Four parts of a prosthetic hand must become one rigid swinging jaw, and a rod that moves the thumb must hang on the same pin. Measured from the outer face of the middle finger, the stack is: finger 0 to 3 mm, toothed sector to 10 mm, a bronze sleeve to 18 mm, index finger to 21 mm, all bored 5 mm, then an M3 washer and a nut secured with thread locker. The rod turns on the sleeve with its middle about 1.6 mm from the sector and pushes with some 950 N when the hand is forced open. The joint should come apart for repairs, has free room at both ends, and lives in grease and occasional sweat; the yearly need is 1,000.

The pin has to locate and clamp at once, so it is a shouldered bolt: a 7 mm slotted head 1.5 mm high, a 4.96 mm shank and an M3 thread. A plain round head would give a tool no hold: once the clamping force is gone the bolt could turn with the locked nut, and the joint might not come apart. A screwdriver slot 1 mm wide and 0.8 mm deep holds the bolt while the nut is undone.

The shank is 20 mm long, 1 mm less than the stack, so the nut always presses on the index finger and never on the shank's end. The thread runs on to 24.5 mm, past washer and nut at 23.9 mm.

Between sector and index finger the shank bridges 8 mm. With 950 N at 1.6 mm from one end, the moment is 950 × 1.6 × 6.4 / 8 = 1,216 N mm, which bends it at about 100 MPa. Strength is ample, so the diameter serves the fit: 0.04 mm of play in the 5 mm bores. Stainless 420 resists sweat and hardens to 48 HRC; the bolt is turned, slotted, hardened, and then ground on the shank. In a plain corner under the head the wheel would leave a radius, which 0.02 mm of play on each side cannot clear. A relief groove 0.5 mm wide and 0.2 mm deep is turned into the shank there, so that the head seats flat.

The part in CadQuery (millimetres):

```python
"""Finger bolt."""

import cadquery as cq

RUN = 0.04  # play of a running fit, off the shaft
EDGE = 0.3  # lead-in chamfer
LINK_PIN_D = 5
FINGER_T, FINGER_GAP = 3, 15
FINGER_W = FINGER_GAP + 2 * FINGER_T
RELIEF_W, RELIEF_DEPTH = 0.5, 0.2  # groove under the head, for the grinding wheel
SLOT_W, SLOT_DEPTH = 1, 0.8  # for a screwdriver, which holds the bolt while the nut is turned
FINGER_BOLT = [(7, -1.5, 0), (LINK_PIN_D - RUN - 2 * RELIEF_DEPTH, 0, RELIEF_W), (LINK_PIN_D - RUN, RELIEF_W, FINGER_W - 1),
               (3, FINGER_W - 1, FINGER_W + 3.5)]

z0, z1 = FINGER_BOLT[0][1], FINGER_BOLT[-1][2]
points = [(d / 2, z) for d, *span in FINGER_BOLT for z in span]

piece = (
    cq.Workplane("XZ")
    .polyline([(0, z0), *points, (0, z1)])
    .close()
    .revolve(360, (0, 0, 0), (0, 1, 0))
    .faces("<Z or >Z")
    .edges("%CIRCLE")
    .chamfer(EDGE)
)

slot = cq.Workplane("XY", origin=(0, 0, z0)).box(10, SLOT_W, SLOT_DEPTH, centered=(True, True, False))

result = piece.cut(slot)
```
